Behind a router's moving carriage, this part carries the upright drive that pushes the carriage along its beam. Take the reducer's axis as datum. The carriage's flat back, 210 mm wide, is 120 mm ahead, and the beam's rear face is 84.5 mm behind.

Under the part lies the drive's plate, 210 mm wide, from 100 mm ahead to 45 mm behind, with M8 screws 78 mm to each side at 80 mm ahead and 30 mm behind. It needs 3 mm of shift each way, fore and aft, to set the gear mesh. A 90 mm reducer rises from it to a 130 mm square motor, and this unit goes in from behind, fully built.

Two upright ribs 15 mm thick stand on top, flush with the sides. At its mesh, 24 mm ahead and 38 mm below the part, the pinion pushes with 2.7 kN sideways, 1.0 kN fore and aft and 0.9 kN upright. An M12 x 1 sensor sits 82 mm to the right, seen from the router's front, and 59.5 mm behind, and a 4 mm oil line and a thin lead run down the carriage's back. A cable-chain arm stands on top at the rear, held by two M6 screws 64 and 84 mm to the left and 67.5 mm behind. 200 a year.

The motor is wider than the reducer, so the shelf is a fork, with a notch 100 mm wide and open to the rear. The drive slides in complete, and four 9 mm slots give the 3 mm of mesh setting each way.

It moves with the carriage, so I mill it from 6061 plate, 210 x 204.5 x 20 mm. The upright push, 0.9 kN at the mesh, 96 mm out, is 86 N m, and the fore-and-aft push, 1.0 kN at 48 mm below mid-thickness, adds 48 N m. Together they make 134,000 / (210 × 20² / 6) = 9.6 MPa at the carriage. The sideways push adds 2 MPa of bending and, by its twist, 5 MPa of shear. Even without the ribs, that is far below the 240 MPa at which 6061-T6 yields. The ribs are there for stiffness, which the gear mesh needs.

The ribs' screws come from below, right where the drive plate lies. Their heads are therefore sunk 7 mm. Four M6 threads in the front edge take screws through the carriage.

Two 6.6 mm holes for the oil line and lead stand 6 mm behind the carriage, clear of the drive plate. The sensor's thread and two M6 holes for a cable-chain arm lie at the rear.

CAD program (CadQuery, mm):

```python
"""Shelf. Reaches back over the beam and carries the X drive, whose axis is its origin; x to the left as seen from the router's front, y forward, z up from the underside"""

import cadquery as cq

PITCH = {3: 0.5, 4: 0.7, 5: 0.8, 6: 1, 8: 1.25, 10: 1.5, 12: 1.75, 20: 2.5}
CORE = {3: 2.5, 4: 3.3, 5: 4.2, 6: 5, 8: 6.8, 10: 8.5, 12: 10.2, 20: 17.5}
CLEAR = {3: 3.4, 4: 4.5, 5: 5.5, 6: 6.6, 8: 9, 10: 11, 12: 13.5}
COUNTERBORE = {5: 9.5, 6: 11, 8: 15}
GUIDE_H = 40
SUNK = 4
DRIVE_SCREWS, SLOT_PLAY = [(side * 78, v) for side in (-1, 1) for v in (-30, 80)], 3
DRAW_FACE = 120
FORK_T = 20
FORK_W = 100
BEAM_W = 150
BEAM_Y = 1460
BEAM_FRONT, BEAM_BACK = BEAM_Y - BEAM_W / 2, BEAM_Y + BEAM_W / 2
X_SEAT_T = 18.5
HEAD_W = 210
CARRIAGE_BACK = BEAM_FRONT - X_SEAT_T - GUIDE_H + SUNK
X_DRIVE_Y = CARRIAGE_BACK + DRAW_FACE
SHELF_SCREWS, X_SWITCH, X_ARM_SCREWS = (-90, -15, 15, 90), (82, 1510), [(-84, 1518), (-64, 1518)]
RIB_T = 15
RIB_FOOT_SCREWS = (30, 110)
RIB_X = (HEAD_W - RIB_T) / 2
DOWNCOMERS = (-4.5, 4.5)
DOWNCOMER_BACK = 6
SIDES = (1, -1)


def drill(body, points, d, depth):
    return body.pushPoints(points).circle(d / 2).cutBlind(depth)


def tap(body, points, m, depth):
    """Blind tapped holes; the core hole runs three pitches further."""
    body = drill(body, points, m, depth)
    return drill(body, points, CORE[m], depth + 3 * PITCH[m])


def counterbore(body, points, m, through, head=None):
    body = drill(body, points, CLEAR[m], through)
    return drill(body, points, COUNTERBORE[m], head or m + 1)


def fork(body, down, thick=FORK_T):
    """The notch for a reducer, and the slots in which its plate is set to the mesh."""
    return (
        body.pushPoints([(0, -down)])
        .slot2D(2 * down + FORK_W, FORK_W, 90)
        .cutBlind(thick)
        .pushPoints(DRIVE_SCREWS)
        .slot2D(2 * SLOT_PLAY + CLEAR[8], CLEAR[8], 90)
        .cutBlind(thick)
    )


SHELF_RIB_SCREWS = [(side * RIB_X, DRAW_FACE - v) for side in SIDES for v in RIB_FOOT_SCREWS]

down = BEAM_BACK - X_DRIVE_Y
shelf = (
    cq.Workplane("XY")
    .box(HEAD_W, DRAW_FACE + down, FORK_T, centered=(True, False, False))
    .translate((0, -down, 0))
)
shelf = fork(shelf, down)
shelf = counterbore(shelf, SHELF_RIB_SCREWS, 6, FORK_T)
shelf = drill(shelf, [(-X_SWITCH[0], X_DRIVE_Y - X_SWITCH[1])], 12, FORK_T)  # M12 x 1
shelf = drill(shelf, [(-u, X_DRIVE_Y - y) for u, y in X_ARM_SCREWS], 6, FORK_T)
shelf = drill(shelf, [(u, DRAW_FACE - DOWNCOMER_BACK) for u in DOWNCOMERS], CLEAR[6], FORK_T)

draw_face = cq.Workplane("XZ", origin=(0, DRAW_FACE, FORK_T / 2))
shelf = tap(shelf.copyWorkplane(draw_face), [(u, 0) for u in SHELF_SCREWS], 6, 16)

result = shelf
```
